A quadcopter's front video antenna leans aft out of the roof. It has to stand on the frame, so that the roof can be lifted off once the antenna is unscrewed. Datum: the middle of the top face of an aluminium cross-bar; y aft, z up, in mm.

- The bar is 7 wide fore and aft, with an M3 thread at the datum. One screw only; the mast must not turn about it.
- The antenna socket's seat is centred at y = 15, z = 31.5, its axis rising aft at 42 degrees.
- Socket: 6.35 thread with a hexagon of 8 across flats behind the seat. It must not turn while its nut or the antenna is tightened. A thin cable leaves it from behind.
- The roof's underside is at z = 38 above y = 3, falling to 34 at y = 33.
- The antenna weighs 7.5 g and stands 137.5 beyond the socket's end.
- Vibration, and knocks in a crash.
- Yearly need: 1,500.

The seat is inclined, has a hexagon behind it and must be open below for the cable and a hexagon key. PA12 powder printing makes that in one piece. It is printed lying on its side, so the layers run along the legs and bending fore and aft doesn't pull them apart.

The foot is 3 thick. Lips 2 deep straddle the 7 mm bar in a 7.3 gap, so one M3 is enough and the mast can't swing round.

Two legs, each 2.6 thick, rise to the head. The 10 mm between them leaves room for the screw's head, its key and the socket's cable.

In the head, 2 mm of wall carries the seat, with a 6.5 hole. Behind it an 8.3 hexagon pocket, 2 deep, holds the socket, so nut and antenna can be tightened with one spanner. The head's top corner reaches z = 35.7, just under the roof.

The part in CadQuery (millimetres):

```python
"""Antenna mast. Carries the front antenna; sits astride the shell bridge, which is the brief's cross-bar.
Drawn in the craft's coordinates: the brief's datum lies at (0, -93.4, 20)."""

import math
import cadquery as cq

PLATE_T = 3
ARM_T = 7.5
Z_ARM = PLATE_T
Z_DECK = Z_ARM + ARM_T
Z_FLOOR = Z_DECK + PLATE_T
BRIDGE_SCREW = (9.4, -93.4)
PRINT_PLAY = 0.15
ANTENNAS = [((-67.2, 61.5), 42), ((15.7, 46), 22)]  # middle of the plug, elevation
SEAT_BACK = 15
SMA_HOLE = 6.5
SMA_AF = 8
BRIDGE_W = 7
BRIDGE_WEB = 6.5
STAND_HALF, STAND_GAP, STAND_HEAD, SEAT_WALL, SEAT_POCKET = 7.6, 5, 5.7, 2, 2  # the antennas stand on the frame, so that the shell comes off by itself
MAST_FOOT_T, MAST_LIP = 3, (1.5, 2)  # its lips straddle the shell bridge
UP = (True, True, False)


def step(origin, angle, along, across=0.0):
    c, s = math.cos(math.radians(angle)), math.sin(math.radians(angle))
    return origin[0] + along * c - across * s, origin[1] + along * s + across * c


Z_MAST = Z_FLOOR + BRIDGE_WEB


def antenna_frame(k):
    """On the socket's seat, z along the antenna."""
    plug, angle = ANTENNAS[k]
    return cq.Plane(
        origin=(0, *step(plug, angle, -SEAT_BACK)),
        xDir=(1, 0, 0),
        normal=(0, *step((0, 0), angle, 1)),
    )


def socket_stand(k, front, rear, z):
    """Two legs from that height up to a head, whose hexagon pocket keeps the antenna socket from turning."""
    (plug, angle), thick = ANTENNAS[k], SEAT_WALL + SEAT_POCKET
    head = [step(plug, angle, -SEAT_BACK - back, side * STAND_HEAD) for back, side in ((thick, -1), (0, -1), (0, 1), (thick, 1))]
    stand = cq.Workplane("YZ").polyline(head).close().extrude(STAND_HALF, both=True)
    for x in (STAND_GAP, -STAND_HALF):
        leg = (
            cq.Workplane("YZ")
            .workplane(offset=x)
            .polyline([(front, z), (rear, z), *head[1:]])
            .close()
            .extrude(STAND_HALF - STAND_GAP)
        )
        stand = stand.union(leg)
    seat = cq.Workplane(antenna_frame(k))
    bore = seat.circle(SMA_HOLE / 2).extrude(2 * thick, both=True)
    pocket = (
        seat.workplane(offset=-thick)
        .polygon(6, (SMA_AF + 2 * PRINT_PLAY) / math.cos(math.pi / 6))
        .extrude(thick - SEAT_WALL)
    )
    return stand.cut(bore).cut(pocket)


y, (lip_t, lip_h), gap = BRIDGE_SCREW[1], MAST_LIP, BRIDGE_W + 2 * PRINT_PLAY
base = cq.Workplane("XY", origin=(0, y, Z_MAST - lip_h))
mast = (
    base.box(2 * STAND_HALF, gap + 2 * lip_t, lip_h + MAST_FOOT_T, centered=UP)
    .cut(base.box(2 * STAND_HALF, gap, lip_h, centered=UP))
    .faces(">Z")
    .workplane(origin=(0, y, 0))
    .hole(2 * (1.5 + PRINT_PLAY))
    .union(socket_stand(0, y - gap / 2, y + gap / 2 + lip_t, Z_MAST + MAST_FOOT_T))
)

result = mast
```
